Users of a hand-held pipette read the set volume on three black number rings inside its white handle. We need the clear cover over them, 100,000 a year.

The handle has a flat-floored recess, 9.8 x 29.7 mm with 0.6 mm corners, 1.1 mm deep at its upper end and 0.8 mm at its lower. Heights count from the lower end of the 6.4 x 25 mm opening in its floor:

- Recess: -3.35 to 26.35 mm.
- Notch in the recess's upper edge, as deep as the recess and 3.6 mm wide, with room for a gate: up to 26.85 mm.
- Slot to be covered as well: -3.0 to -1.4 mm.
- Figures: 1.3 to 4.5, 8.7 to 11.9 and 16.1 to 22.3 mm. Hide the gears between them.
- Ticks: from 22.3 mm up. They need a reference line.

The wall behind the floor is 1.1 mm thick at the opening's lower end and 1.3 mm at the upper. The rings turn 2.2 mm behind the floor, or 2.5 mm below the lowest figures and above the highest. It is wiped with 70% ethanol at 5 to 40 °C.

The cover must show three bands of figures, give the ticks a reference and stand up to ethanol. It is injection moulded in PC, which is clear and can bow a little without breaking.

The pane, 9.6 x 29.5 x 1.1 mm, has 0.1 mm of room all round, lies flush at the upper end and covers the slot too. A 4 mm wide hook at each end of the opening reaches through the wall. The barbs span 25.8 mm across a 25 mm opening, so the pane bows as it is pressed in. The hooks end 1 mm behind the wall, which leaves 0.2 mm to the ring at the upper end.

Once in, the barbs have 0.15 mm of play behind the wall. The pane then carries no standing stress, under which PC can craze in alcohol.

A rib 0.4 mm wide on the back is the reference line. Black bars printed on the back after moulding hide the gears. The gate is on the upper edge, out of the line of sight, and what is left of it lies in the recess's notch.

CAD program (build123d, mm):

```python
"""Window. The black bars printed on its back, which hide the gears between the numerals, are left off.

The origin is the middle of the pane's back, with +Y up the handle and +Z outward. The lower end of the
handle's opening, from which the brief counts, is at Y = -11.5. WINDOW_H and SIGHT_H, the middles of pane
and opening, count from the handle's lower end, 33 mm below that of the opening.
"""

from math import radians, tan
from build123d import *

DRAFT = 0.5  # degrees, on the handle's walls
SLOPE = tan(radians(DRAFT))
PLAY = 0.2
CLOSE_PLAY = 0.1
SNAP_PLAY = 0.15
HANDLE_H = 135
HANDLE_WALL = 1.4
HANDLE_HALF = 12.8
WINDOW_H, PANE_W, PANE_L, PANE_T = 44.5, 9.6, 29.5, 1.1
SIGHT_H = 45.5
SIGHT_L = 25
PANE_HOOK_W, PANE_HOOK_NOSE = 4, 1
TICK_L = 3
PANE_Y = HANDLE_HALF - SLOPE * (HANDLE_H - WINDOW_H - PANE_L / 2) - PANE_T


def snap_leg(thickness, length, nose=1.3):
    """A leg and its barb, drawn from the edge that it catches"""
    with BuildSketch() as leg:
        Polygon((0, length), (-thickness, length), (-thickness, 0.3 - nose), (-0.1, -nose), (0.5, -0.35), (0.5, -SNAP_PLAY), (0, -SNAP_PLAY), align=None)
    return leg.sketch


with BuildPart() as window:
    with BuildSketch():
        RectangleRounded(PANE_W, PANE_L, 0.5)
    extrude(amount=PANE_T)
    for side in (1, -1):  # a hook at each end of the sight; the pane bows to let them in
        height = SIGHT_H + side * (SIGHT_L / 2 - CLOSE_PLAY)
        wall = PANE_Y - (HANDLE_HALF - HANDLE_WALL - SLOPE * (HANDLE_H + height))
        with BuildSketch(Plane((0, height - WINDOW_H, -wall), (0, side, 0), (side, 0, 0))):
            add(snap_leg(PANE_T, wall, PANE_HOOK_NOSE))
        extrude(amount=PANE_HOOK_W / 2, both=True)
    with Locations((0, SIGHT_H - WINDOW_H + (SIGHT_L - TICK_L) / 2 - PLAY)):  # index line for the ticks
        Box(0.4, TICK_L, 0.4)

result = window.part
```
